- Inner half of a gearmotor's output shaft. It also carries a gear that idles on it.
- Datum: housing joint plane on the axis; z points away from the wheel.
- Idling gear: nylon, bore 3.65, from z = -5.45 to 1.0, turning 600 rpm faster than the shaft.
- The wheel's half of the shaft is pressed up against this part at z = -5.6.
- A steel pin of 2 mm joins both halves and ends at z = 9.
- The housing wall, z = 8.05 to 9.3, supports the shaft in a 5.6 hole with 4.6 N.
- The free end must take a turn-counter disc: 5.4 with flats 3.7 apart, tip at z = 18.5.
- 20,000 a year, greased.

Three jobs follow one another along the axis: a journal for the idling gear, a bearing in the housing and a free end for the disc. Acetal suits the journal, since it runs well against nylon.

The journal is 3.5, with 0.15 of play in the gear. It ends at z = -5.6 and is the stop for the other half, so a moulded length sets the shaft's length, not the pressing. The gear has 0.15 at each end.

Inside the journal the bore is 2.04, so the pin slides and doesn't swell the running surface; the wall there is only 0.73. Beyond it the bore narrows to 1.94 and grips the pin over more than 7 mm.

A flange of 8 mm, 1.2 thick, runs 0.15 from the housing wall and takes thrust. Outside, the flats are 8.2 long, and a small core hollows the shaft from the pin's end to the tip. The 5.4 hub has slight draft toward the journal.

The part in OpenSCAD (millimetres):

```openscad
/* Stub shaft. The inner end of the output shaft. The idling gear runs on its journal, and the wheel's half of the shaft is pressed up to the journal's end, which sets the shaft's length.
The part's z points away from the wheel; SECOND_Z, OUTPUT_Z and SHAFT_PIN_Z alone are measured toward the wheel, so their signs are reversed. */

$fn = 96;
eps = 0.01;

CASE_W = 18.6;
CASE_WALL = 1.25;
SHAFT_D = 5.4;
SHAFT_FLATS = 3.7;
SHAFT_SPAN = 37;
FLAT_L = 8.2;
STUB_FLANGE = 1.2;
PIN_TIGHT = 1.94;
SHAFT_CORE = 1.5;
SHAFT_PIN_Z = -9;
JOURNAL_D = 3.5;
JOURNAL_BORE = 2.04;
END_PLAY = 0.15;
SECOND_Z = -1;
OUTPUT_Z = 5.6;
CASE_INSIDE = CASE_W / 2 - CASE_WALL;

hub = END_PLAY - SECOND_Z;
tip = SHAFT_SPAN / 2;
pin_end = -SHAFT_PIN_Z;
flange_top = CASE_INSIDE - END_PLAY;
tip_chamfer = 0.3;

// The turned shape: journal, hub, flange and shaft, with the stepped bore.
module turned() {
    rotate_extrude()
        polygon([
            // journal
            [JOURNAL_BORE / 2 + 0.15, -OUTPUT_Z],
            [JOURNAL_D / 2, -OUTPUT_Z],
            [JOURNAL_D / 2, hub],
            // draft on the hub
            [SHAFT_D / 2 - 0.1, hub],
            [SHAFT_D / 2, flange_top - STUB_FLANGE],
            // flange
            [4, flange_top - STUB_FLANGE],
            [4, flange_top],
            [SHAFT_D / 2, flange_top],
            // tip
            [SHAFT_D / 2, tip - tip_chamfer],
            [SHAFT_D / 2 - tip_chamfer, tip],
            // core, with draft
            [SHAFT_CORE / 2, tip],
            [SHAFT_CORE / 2 - 0.1, pin_end],
            // seat of the steel pin
            [PIN_TIGHT / 2, pin_end],
            [PIN_TIGHT / 2, hub + 0.5],
            // journal's bore and its countersink
            [JOURNAL_BORE / 2, hub + 0.5],
            [JOURNAL_BORE / 2, -OUTPUT_Z + 0.15 / tan(30)]
        ]);
}

// What is cut away beside one flat, with the chamfer at the tip.
module flat_cut() {
    rotate([90, 0, 90])
        linear_extrude(SHAFT_D + 1, center = true)
            polygon([
                [SHAFT_FLATS / 2, tip - FLAT_L],
                [SHAFT_D, tip - FLAT_L],
                [SHAFT_D, tip + eps],
                [SHAFT_FLATS / 2 - tip_chamfer - eps, tip + eps],
                [SHAFT_FLATS / 2, tip - tip_chamfer]
            ]);
}

difference() {
    turned();
    for (side = [0, 1])
        mirror([0, side, 0])
            flat_cut();
}
```
